Design a free-running wheel for a toy quadcopter that drives over floors, pushed by its own rotors. All distances are along the axle from the hub's inner face, outward positive.

- Nylon axle journal: 3.2 mm across, between a 5 mm shoulder at −0.2 and two snap barbs at 10.8. The barbs measure 4.1 mm across and end at 12.5.
- The axle lies 30 mm above the floor.
- Spinning blades reach out to 4.5 mm and cross the wheel's side view 21 mm above the axle. Nothing of the wheel may come near them there, even when it wobbles.
- Load: 0.7 N on one wheel at worst, plus falls from 1 m. Speed about 320 rpm.
- Every gram costs flight time.
- It must not latch when put on back to front.
- No lubrication; dust and carpet fibres.
- 400,000 a year.

PP runs dry on nylon, is light and bends in a fall instead of breaking. At 400,000 a year it is moulded, parted in the middle of the rim.

The axle height makes the wheel 60 mm. Its rim, 3 mm wide, is centred 10 mm out, which leaves 4 mm to the blades. The bore is 3.4 mm and the hub 10.6 mm long, so 0.2 mm of play lets the rim wobble only about 0.6 mm.

Five spokes fork at 15 mm radius, so ten thin branches support the rim. They are 3 mm deep at the hub and 1.6 at the rim, where they carry less bending.

The hub's inner part is a slim 5 mm sleeve, matching the shoulder. Outside, a 4.5 mm recess surrounds the barbs. Put on backwards, that recess can't take the 5 mm shoulder, and the wheel's full 11.5 mm is too long for the 11 mm between shoulder and barbs. It can't latch.

The model, in build123d:

```python
"""Small wheel."""

import functools
import math
from build123d import *

WHEEL_D, WHEEL_W = 60, 3
WHEEL_X, HUB_X = 72, 62  # middle of a small wheel's rim, and inner face of its hub
AXLE_D = 5
JOURNAL_D = 3.2
PLAY = 0.2
HUB_D, HUB_L, HUB_COLLAR, RIM_T = 8, 10.6, 4, 2.2  # the hub reaches in as a sleeve, flush with the axle
RECESS_D = AXLE_D - 0.5  # round the barbs; the axle's shoulder doesn't enter it, so a reversed wheel can't latch
SPOKES, SPOKE_W, SPOKE_T, SPOKE_FORK, SPOKE_SPREAD = 5, (1.6, 1.1), (3, 1.6), 15, 17  # wide and deep, at the hub and at the rim


def flat(points, plane=Plane.XY):
    """A face with straight sides."""
    return plane * Face(Wire.make_polygon([(u, v, 0) for u, v in points]))


def bar(a, b, wide):
    """A strip with round ends, from a to b."""
    with BuildSketch() as strip:
        with Locations(((a[0] + b[0]) / 2, (a[1] + b[1]) / 2)):
            SlotCenterToCenter(math.dist(a, b), wide, rotation=math.degrees(math.atan2(b[1] - a[1], b[0] - a[0])))
    return strip.sketch


def polar(r, degrees):
    return r * math.cos(math.radians(degrees)), r * math.sin(math.radians(degrees))


@functools.cache
def make_small_wheel():
    """Its axis is z; the hub's inner face lies on z = 0."""
    r, bore, half, mid = WHEEL_D / 2, (JOURNAL_D + PLAY) / 2, WHEEL_W / 2, WHEEL_X - HUB_X
    collar, depths = mid - HUB_COLLAR, [(HUB_D / 2 - 1, SPOKE_T[0] / 2), (SPOKE_FORK / 2, SPOKE_T[0] / 2), (r - 1, SPOKE_T[1] / 2)]
    with BuildPart() as wheel:
        with BuildSketch(Plane.XY.offset(mid)):
            with PolarLocations(0, SPOKES):
                add(bar((HUB_D / 2, 0), (SPOKE_FORK, 0), SPOKE_W[0]))
                for side in (-1, 1):
                    add(bar((SPOKE_FORK, 0), polar(r - RIM_T + 0.2, side * SPOKE_SPREAD), SPOKE_W[1]))
        extrude(amount=WHEEL_W, both=True)
        revolve(flat([*[(x, mid - z) for x, z in depths], *[(x, mid + z) for x, z in reversed(depths)]], Plane.XZ), Axis.Z, mode=Mode.INTERSECT)
        with BuildSketch(Plane.XZ) as rim:
            with Locations((r - RIM_T / 2, mid)):
                Rectangle(RIM_T, WHEEL_W)
            fillet(rim.vertices().group_by(Axis.X)[-1], 1)
        revolve(axis=Axis.Z)
        revolve(flat([(bore + 0.25, 0), (AXLE_D / 2, 0), (AXLE_D / 2 + 0.06, collar), (HUB_D / 2 - 0.1, collar), (HUB_D / 2, mid), (HUB_D / 2 - 0.05, mid + half),
                      (RECESS_D / 2, mid + half), (RECESS_D / 2, HUB_L), (bore, HUB_L), (bore, 0.5)], Plane.XZ), Axis.Z)
    return wheel.part


result = make_small_wheel()
```
